- Reinforces the outer wall of a crawler's side frame at the front, where the idler slides in a fork.
- Datum: the wall's front lower corner, x backward, z up. The wall is 10 mm thick and 223 mm high.
- Inside the wall, two rails run from the front edge back to x 410, at z 25 to 50 and z 174 to 204.
- Between them a slide block, 220 mm long and 120 high, can press outward on the wall with 32 kN in a hard turn. It lies at x 3 to 223 with a new chain, and moves up to 80 mm forward, partly out of the fork, as the chain wears.
- A round sign of 60 mm is glued outside at x 394, z 117 and must stay visible.
- Stones and mud strike the outside.
- Needed: 200 a year.

Between the rails the wall is a bare panel 124 mm high. Under 32 kN it bends with 32,000 × 124 / 12 = 331 Nm, which is 90 MPa in 10 mm of plate over the block's length. With a fully worn chain only 143 mm of the block are still in the fork, and the idler's axle, 60 mm behind the block's front end, stands 17 mm ahead of the wall. So the load gathers at the wall's front edge. If it spreads at 45° toward the rails, about 62 mm of the wall bear it, at 331,000 / (62 × 10² / 6) = 320 MPa. A second 10 mm plate of S355 on the outside halves that where it has its full height.

The doubler is 156 mm high, from z 39 to 195, so it overlaps the lower rail by 11 mm and the upper by 21. The load then passes into the rails and not into a free strip of wall. It is 375 mm long and starts 10 mm behind the wall's edge, which leaves a ledge for the weld all round.

The rear end has a V notch 75 mm deep, which keeps clear of the sign and lengthens the weld. The front 88 mm taper to 28 mm, and there the wall works partly alone, with a worn chain at about those 320 MPa; S355 yields at 355. That is too close for hard turns, so the taper must go: at full height up to its front end, the doubler adds 52 mm of plate to the wall's 62, and the stress falls to about 175 MPa. It is laser-cut, with 4 mm corner radii.

CAD program (FreeCAD, mm):

```python
"""Fork doubler.

The origin lies on the wall's outer face, midway between the rear tips, at x 385, z 117 of the brief's datum.
Here x runs forward, y is the height and z points away from the wall.
"""

import FreeCAD as App
import Part
from FreeCAD import Vector

PLATE = 10
DOUBLER_L = 375
DOUBLER_HALF = 78
DOUBLER_NOTCH = 75
DOUBLER_NOSE = 88
DOUBLER_TIP = 14


def outline(points):
    corners = [Vector(x, y, 0) for x, y in points]
    return Part.Face(Part.makePolygon(corners + corners[:1]))


def plate_of(sketch, thickness, corner):
    plate = sketch.extrude(Vector(0, 0, thickness))
    upright = [e for e in plate.Edges if abs(e.CenterOfMass.z - thickness / 2) < 1e-4]
    return plate.makeFillet(corner, upright)


half = [(0, DOUBLER_HALF), (DOUBLER_L - DOUBLER_NOSE, DOUBLER_HALF), (DOUBLER_L, DOUBLER_TIP)]

result = plate_of(outline([(x, -y) for x, y in half] + half[::-1] + [(DOUBLER_NOTCH, 0)]), PLATE, 4)
Part.show(result)
```
